- The bottom of a round well in a mower deck, on which a blade motor stands.
- Datum: the motor flange's lower face, on the motor's axis.
- Motor flange: 104 mm across, with a 55 mm nose reaching 13 mm down and four M5 threads on a 72 mm circle.
- Well: steel tube, 127 mm outside, 2 mm wall, standing on this piece.
- Cooling air must pass down between flange and tube.
- Fan vanes turn 7 mm below the datum, from 46 mm radius outward.
- Motor and blade weigh about 3.5 kg; a stone puts 15 N m on the mounting.
- Water and clippings come along with the air. Two per robot, 200 a year.

Flange rim and tube leave a ring from 52 to 61.5 mm radius, and that is where the air can go. Six curved slots, 9 mm wide, lie in it from 52 to 61 mm. They also let water and clippings out.

Between the slots stand six webs about 17 mm wide, which carry the motor. A stone's 15 N m puts 265 N on them at 56.5 mm radius, less than 1 MPa of shear in 3 mm plate. The thickness leaves 4 mm to the fan's vanes.

The disc is 133 mm across, 3 mm beyond the tube all round, which gives the weld a ledge. A 55.4 mm bore centres the motor's nose, and four 5.5 mm holes take its screws from below.

Everything lies in one plane, so it is laser-cut from S235 plate, tumbled, welded to the tube and coated.

The model, in OpenSCAD:

```openscad
// Well floor.

$fn = 192;

LOOSE = 0.2;  // gap a side round the motor's nose
CLEAR_M5 = 5.5;
WELL_D = 127;
WELL_FLOOR = 3;
WELL_PCD = 72;
WELL_VENTS = 6;
WELL_VENT_R = 56.5;
WELL_VENT_W = 9;
WELL_VENT_ANGLE = 33;
SPINDLE_PILOT = 55;

eps = 0.01;

function polar(r, angle, at = [0, 0]) = at + r * [cos(angle), sin(angle)];

WELL_SCREWS = [for (a = [45, 135, 225, 315]) polar(WELL_PCD / 2, a)];

// Slot with round ends, its centreline an arc of radius r from +x round to angle
module arc_slot(r, angle, w, steps = 32) {
    polygon([
        for (i = [1 : steps - 1]) polar(r + w / 2, angle * i / steps),
        for (i = [0 : steps]) polar(w / 2, angle + 180 * i / steps, polar(r, angle)),
        for (i = [1 : steps - 1]) polar(r - w / 2, angle * (1 - i / steps)),
        for (i = [0 : steps]) polar(w / 2, 180 + 180 * i / steps, [r, 0])
    ]);
}

module floor_profile() {
    difference() {
        circle(r = WELL_D / 2 + 3);
        // the fan draws air down the fins and through these, and water and clippings with it
        for (i = [0 : WELL_VENTS - 1])
            rotate(i * 360 / WELL_VENTS)
                arc_slot(WELL_VENT_R, WELL_VENT_ANGLE, WELL_VENT_W);
    }
}

difference() {
    translate([0, 0, -WELL_FLOOR])
        linear_extrude(height = WELL_FLOOR)
            floor_profile();

    translate([0, 0, -WELL_FLOOR - eps])
        cylinder(h = WELL_FLOOR + 2 * eps, d = SPINDLE_PILOT + 2 * LOOSE);

    for (p = WELL_SCREWS)
        translate([p[0], p[1], -WELL_FLOOR - eps])
            cylinder(h = WELL_FLOOR + 2 * eps, d = CLEAR_M5);
}
```
